Two of these carry the ends of a shelf against which a height-setting jack pushes upward. They stand on the front wall of a box made of 3 mm sheet.

Datum: the corner between wall and shelf underside.
- The shelf reaches 74 mm out. The box's floor edge is 257 mm below it.
- Each part takes 0.7 kN upward, 39 mm out, plus jolts.
- The jack's top pin is an M10 bolt, 110 mm long, with its axis 39 mm out and 22 mm down. It must go in and out sideways through this part, head included.
- The jack's arms swing past. From 55 mm below the shelf downward, stay within 20 mm of the wall.
- The plate under the jack's foot rocks up and down in front of the wall. From 181 mm below the shelf downward it comes within 14 mm of the wall; stay clear behind it.
- A screw head sits on the wall 2 mm outside the left part, 7 mm below the shelf. Keep the top 15 mm of that side free of weld.
- 600 a year; rain and vibration.

The thin wall shouldn't take the jack's push at one spot. So the cheek runs on down the wall as a 10 mm deep rib, all 257 mm to the floor edge, and its long weld spreads the load into the box's corner.

It is laser cut from 6 mm S235. At the top it is as deep as the shelf, 74 mm. The lower edge then slopes back to the rib, which keeps it behind the jack's arms. The rib's 10 mm leave 4 mm to the plate under the jack's foot.

A 21 mm hole on the pin's axis lets the M10 head through, which measures 18.5 mm across corners. It leaves only about 4 mm of metal to the sloping edge. I accept that because the hole lies on the line of the load, where bending is near zero. Where the slope steepens, 20 mm out, the cheek is 47 mm deep and sees about 6 MPa.

The part in CadQuery (millimetres):

```python
"""Bracket cheek in side view: x runs out from the wall, y up. The corner between wall and shelf underside is at (246, 432)."""

import cadquery as cq

TUB_BOTTOM = 175
BOX_L = 246
JACK_Y = 285
BRACKET_Z = 432
BRACKET_L = 74
BRACKET_T = 6
CHEEK_RIB = 10
CLEVIS_EYE = 22
JACK_TOP = BRACKET_Z - CLEVIS_EYE

front = BOX_L + BRACKET_L

result = (
    cq.Workplane("XY")
    .polyline([
        (BOX_L, BRACKET_Z),
        (BOX_L, TUB_BOTTOM),
        (BOX_L + CHEEK_RIB, TUB_BOTTOM),
        (BOX_L + CHEEK_RIB, 350),
        (BOX_L + 20, 385),
        (front, BRACKET_Z - 22),
        (front, BRACKET_Z),
    ])
    .close()
    .moveTo(JACK_Y, JACK_TOP)
    .circle(21 / 2)
    .extrude(BRACKET_T)
)
```
